Two of these parallel members join the front and rear halves of a drone's body, and its arms, legs and load all hang on them. Each end sits in a moulded pocket that begins 92 to 94 mm from mid-length and ends at 162.2 mm. The pocket is 31.9 mm wide at its mouth and 30.7 mm at its end; lands below and crush ribs above hold a height of 50 mm. A 3 mm foam seal lies against the pocket's end. M4 screws enter from above on the centreline at 60, 77, 104 and 146 mm either side of mid-length, and at mid-length 8 mm either side of the centreline. From below they enter at 112 and 154 mm, again 8 mm off centre. Full thrust bends each member with 180 N m at mid-length. Leads must get from one half to the other along them, safe from chafing: two 35 mm² battery leads and one motor's supply and signal pairs on the left, two motors' supply and signal pairs on the right. Volume: 6,000 a year.

The leads need a covered way between the body's halves, so the beam is hollow and they run inside it. A box extrusion of 30 x 50 mm fills the pockets' height, has 0.4 to 1 mm of room at each side and leaves 27 x 41 mm clear inside.

Its walls aren't equal. The top is 5 mm thick and the bottom 4 mm, which puts metal where bending needs it and gives every M4 screw at least 4 mm of thread without nuts that nobody could reach. The sides are 1.5 mm. At mid-length, less the two tapped holes there, 180 N m gives about 34 MPa; 6061-T6 yields near 276.

Sawing to 320 mm leaves 2.2 mm between each end of the beam and its pocket's end, which squeezes the 3 mm seal there. Eighteen holes are drilled and tapped in one jig, with the thicker wall on top, so the halves line up. The inside is then brushed free of burrs, which would cut the leads, and the beam is anodised.

Brushing alone wouldn't make the leads safe from chafing. The screws at 60 and 77 mm are M4 x 12 with 7 mm under their heads, so they reach 5 mm into the beam. Through a top wall of 4 mm their tips would stand out by 1 mm, above motor leads that have no sleeve. That is why the top is 5 mm thick: the tips end flush with its inner face. The extra millimetre adds 23 g to each beam.

The part in build123d (millimetres):

```python
"""Beam."""

import math
from build123d import *

Z = Vector(0, 0, 1)
SIDES = (1, -1)
CUT = Mode.SUBTRACT
BEAM_X = 142
BEAM_W = 30
BEAM_H = 50
BEAM_WALL = 1.5
BEAM_FLANGE = 4
BEAM_ROOF = 5  # the top wall, in which the tips of the screws at 60 and 77 mm end flush
BEAM_END = 160
BEAM_SCREWS = [(BEAM_X, 104), (BEAM_X, 146)]
REST_SCREWS = [(BEAM_X, 60), (BEAM_X, 77)]
LEG_Y = 133
SOCKET_SCREWS = [(x, y) for x in (-8, 8) for y in (-21, 21)]
LATCH_SCREW_X = 8


def tan(degrees):
    return math.tan(math.radians(degrees))


def pin(at, way, d, length, draft=0):
    """A round boss or hole that narrows along way by its draft."""
    plane = Plane(Vector(at), z_dir=way)
    return Solid.make_cone(d / 2, d / 2 - length * tan(draft), length, plane) if draft else Solid.make_cylinder(d / 2, length, plane)


BEAM_TAPS = [((x - BEAM_X, end * y, BEAM_H / 2), -Z) for end in SIDES for x, y in BEAM_SCREWS + REST_SCREWS] + [((s * LATCH_SCREW_X, 0, BEAM_H / 2), -Z) for s in SIDES]
BEAM_TAPS += [((x, end * LEG_Y + y, -BEAM_H / 2), Z) for end in SIDES for x, y in SOCKET_SCREWS]

with BuildPart() as beam:
    with BuildSketch(Plane.XZ):
        Rectangle(BEAM_W, BEAM_H)
        with Locations((0, (BEAM_FLANGE - BEAM_ROOF) / 2)):
            Rectangle(BEAM_W - 2 * BEAM_WALL, BEAM_H - BEAM_FLANGE - BEAM_ROOF, mode=CUT)
    extrude(amount=BEAM_END, both=True)
    add([pin(at, way, 4, BEAM_ROOF + 1) for at, way in BEAM_TAPS], mode=CUT)

result = beam.part
```
